We need a plug-in bumper for each rotor of a 16 g indoor quadcopter, 800,000 a year. Take the motor shaft as axis, heights from the floor, angles from the arm's outward direction.

It plugs from above into a slot between the 6 mm motor can and a wall of 4.65 mm radius at z 12.7, narrowing to 4.36 at z 9.55. The slot spans ±33.8° at its mouth, z 12.9, and ±29° at z 9.55, where a ledge each side ends it; below is free room to z 8.3. A web fills its middle, ±5° at z 12.3 and ±13° at the ledge. Round the mouth lies a flat, out to 5.4 mm radius, for the guard to rest on; above it two cheeks of 4.2 mm radius carry the slot's sides on up to z 14.95.

Blades sweep 15.9 mm radius, nowhere lower than z 17.2. With the craft level, a wall square to the arm or at 45° to it must touch the guard first. Expect 3 N knocks at the rim. People pull guards off and refit them with their fingers, and every gram shortens the flight.

An open loop does the job with less mass than a ring. The bar is 1.8 x 2 mm and forms a rounded triangle with its rim 20.4 mm from the shaft. Its corners reach 18.0 mm at 45° to the arm, 2.1 mm beyond the blades, and its top at z 14.9 stays well under them.

I injection mould it in PP, which stands repeated flexing. The stem is two prongs that straddle the web, 1.9 x 1.5 mm at the root and tapering down. They spring toward each other, and barbs catch under the ledges by about 0.2 mm. The barbs slope on both sides, so a pull releases them.

A 3 N knock up or down at the rim acts on a 16.6 mm lever: 50 N mm on 1.4 mm³, or 35 MPa. That is about PP's yield, so harder hits will bend the stem. The slot leaves no room for a thicker one.

The part in build123d (millimetres):

```python
"""Guard. The loop, on a stem of two tapered prongs. They are deep against a knock on the rim, and spring toward each other so that the guard plugs in and pulls off."""

import functools
import math
from build123d import *

DRAFT = 0.7
MOTOR_D = 6
RING_R, RING_TOP = 4.25, 12.9
POD_EDGE_R = 0.3
LEAD_IN = 0.3
POCKET_R1 = 4.65
POCKET_TAPER = 5
POCKET_LEAD_IN = 0.2
GUARD_REACH, GUARD_BAR, GUARD_H = 20.4, 1.8, 2
GUARD_SPREAD, GUARD_OFFSET, GUARD_CORNER_R = 24, 0.8, 3.7
GUARD_ROOT_END = 5.1
GUARD_EDGE_R, GROOVE_W, GROOVE_DEPTH = 0.45, 0.6, 0.4
EJECTOR_PAD_D, EJECTOR_PAD_AT = 1.1, 10.5  # bridges in the groove, on each leg and in each corner
STEM_R0, STEM_R1 = MOTOR_D / 2 + 0.06, POCKET_R1 - 0.07
STEM_HALF, STEM_CREST_Z, STEM_TIP_Z = 33, 9.3, 8.45
PRONG_ROWS = [(RING_TOP, 4.5, STEM_HALF), (9.6, 19, 27.5), (STEM_CREST_Z, 19.5, 32.5), (9.15, 19.7, 32.3), (STEM_TIP_Z, 20.5, 27.5)]
HUB_TOP = 21


def polar(r, angle):
    return r * math.cos(math.radians(angle)), r * math.sin(math.radians(angle))


def lean(height, angle=DRAFT):
    return height * math.tan(math.radians(angle))


def turned(*profile, round_at=(), radius=POD_EDGE_R):
    """A profile of (r, z) points revolved about z; round_at lists the corners to round."""
    with BuildPart() as part:
        with BuildSketch(Plane.XZ.rotated((0, 0, 170))) as section:
            Polygon(*profile, align=None)
            if round_at:
                fillet([section.vertices().sort_by_distance(profile[k])[0] for k in round_at], radius)
        revolve(axis=Axis.Z)
    return part.part


def sector(r0, r1, half, z0, z1, draft=DRAFT):
    """A piece of a ring, half degrees to each side of +x, that narrows from z0 toward z1."""
    with BuildPart() as part:
        with BuildSketch(Plane((0, 0, z0), x_dir=(1, 0, 0), z_dir=(0, 0, z1 - z0))):
            Polygon((0, 0), polar(2 * r1, -half), polar(2 * r1, half), align=None)
            Circle(r1, mode=Mode.INTERSECT)
            Circle(r0, mode=Mode.SUBTRACT)
        extrude(amount=abs(z1 - z0), taper=draft)
    return part.part


def fan(*rows):
    """A wedge about the motor shaft's axis through rows of a height and the angles of its two sides."""
    with BuildPart() as part:
        for z, start, end in rows:
            with BuildSketch(Plane.XY.offset(z)):
                Polygon(polar(1, start), polar(2 * RING_R, start), polar(2 * RING_R, end), polar(1, end), align=None)
        loft(ruled=True)
    return part.part


def both_sides(shape):
    return [shape, shape.mirror(Plane.XZ)]


def guard_outline(inset, root=0.0):
    """The guard's rounded triangle, inset from its outer edge, from x = root outward."""
    apex = inset / math.sin(math.radians(GUARD_SPREAD)) - GUARD_OFFSET / lean(1, GUARD_SPREAD)
    with BuildSketch() as outline:
        with Locations((apex, 0)):
            Polygon((0, 0), polar(2 * GUARD_REACH, -GUARD_SPREAD), polar(2 * GUARD_REACH, GUARD_SPREAD), align=None)
        Circle(GUARD_REACH - inset, mode=Mode.INTERSECT)
        fillet(outline.vertices().filter_by(lambda v: abs(v.Y) > 1), GUARD_CORNER_R - inset)
        split(bisect_by=Plane.YZ.offset(root))
    return outline.sketch


@functools.cache
def stem_ring():
    """The ring from which a guard's stem is cut: it lies between the motor's can and the mount's wall, with a radius at its root and a lead-in."""
    tip_r, root = STEM_R1 - lean(RING_TOP - STEM_TIP_Z - LEAD_IN, POCKET_TAPER), POCKET_LEAD_IN
    return turned((STEM_R0, RING_TOP), (STEM_R0, STEM_TIP_Z + LEAD_IN), (STEM_R0 + root, STEM_TIP_Z), (tip_r - root, STEM_TIP_Z), (tip_r, STEM_TIP_Z + LEAD_IN),
                  (STEM_R1, RING_TOP - root), (STEM_R1 + root, RING_TOP), round_at=(5,))


def ejector_pads():
    """The places where the groove under a guard is bridged."""
    middle = guard_outline(GUARD_BAR / 2)
    corners = [edge @ 0.5 for edge in middle.edges().filter_by(GeomType.CIRCLE) if edge.radius < GUARD_CORNER_R]
    across = GUARD_OFFSET + lean(EJECTOR_PAD_AT, GUARD_SPREAD) - GUARD_BAR / 2 / math.cos(math.radians(GUARD_SPREAD))
    return [*corners, (EJECTOR_PAD_AT, across), (EJECTOR_PAD_AT, -across)]


bar = guard_outline(0) - guard_outline(GUARD_BAR, GUARD_ROOT_END)
groove = guard_outline((GUARD_BAR - GROOVE_W) / 2, GUARD_ROOT_END + 2) - guard_outline((GUARD_BAR + GROOVE_W) / 2)
prong, pads = fan(*PRONG_ROWS) & stem_ring(), ejector_pads()
with BuildPart() as guard:
    with BuildSketch(Plane.XY.offset(RING_TOP)):
        add(bar)
    extrude(amount=GUARD_H)
    fillet(guard.edges().group_by(Axis.Z)[-1], GUARD_EDGE_R)
    add(sector(STEM_R0, 2 * GUARD_REACH, STEM_HALF, RING_TOP, HUB_TOP), mode=Mode.INTERSECT)
    with BuildSketch(Plane.XY.offset(RING_TOP)):
        add(groove)
        with Locations(pads):
            Circle(EJECTOR_PAD_D / 2, mode=Mode.SUBTRACT)
    extrude(amount=GROOVE_DEPTH, mode=Mode.SUBTRACT)
    add(both_sides(prong))

result = guard.part
```
